On each thigh of a load-carrying exoskeleton a gas spring pulls the leg outward. Its lower eye needs something to turn on, held between two sheet-metal guards.

- Guards: 1.5 mm aluminium, inner faces 68 mm apart, each with one 3.4 mm hole, in line.
- Spring eye: bore 6.1, 15.2 wide, kept in the middle by two loose sleeves of 6.2 bore.
- Pull: 100 N, across the axis, with the eye rocking a little at every step.
- Outdoor use, in rain.
- It must come out with a hex key when the spring is changed. 200 a year.

The guards have only screw holes, so the axle stands between them and an M3 screw at each end draws the sheet against its face. At 68 mm it fills the gap exactly and acts as a spacer, which keeps the guards from being pulled inward.

The eye sets the diameter at 6 mm. Taken as a beam resting on its ends with the pull in the middle, the moment is 100 × 68 / 4 = 1,700 N mm, and 1,700 / 21.2 mm³ gives 80 MPa. Stainless 303 carries that easily, stands the wet, and turns and taps well.

The threads are 8 mm deep. An M3 × 8 screw through the 1.5 mm guard uses 6.5 of them and doesn't bottom. Small chamfers at both ends help the eye and sleeves on.

The part in CadQuery (millimetres):

```python
"""Strut axle."""

import math
import cadquery as cq

STRUT_PIN_D = 6
GUARD_HALF = 35.5
GUARD_T = 1.5
PITCH = {2: 0.4, 2.5: 0.45, 3: 0.5, 4: 0.7, 5: 0.8, 6: 1, 10: 1.5}


def tapped(d, z, depth):
    """Blind threads from the face at z; a negative depth goes down. The tap drill runs on past the thread."""
    core, way = round(d - PITCH[d], 2), math.copysign(1, depth)
    end = z + depth + way * 2 * PITCH[d]
    face = cq.Workplane("XY", origin=(0, 0, z))
    thread = face.circle(d / 2).extrude(depth)
    drill = face.circle(core / 2).extrude(end - z)
    tip = cq.Solid.makeCone(
        core / 2, 0, core / 2 * math.tan(math.radians(20)), cq.Vector(0, 0, end), cq.Vector(0, 0, way)
    )
    return thread.union(drill).union(cq.Workplane(obj=tip))


half = GUARD_HALF - GUARD_T
axle = cq.Workplane("XY").circle(STRUT_PIN_D / 2).extrude(half, both=True).faces("<Z or >Z").edges().chamfer(0.3)
for way in (-1, 1):
    axle = axle.cut(tapped(3, way * half, -way * 8))

result = axle
```
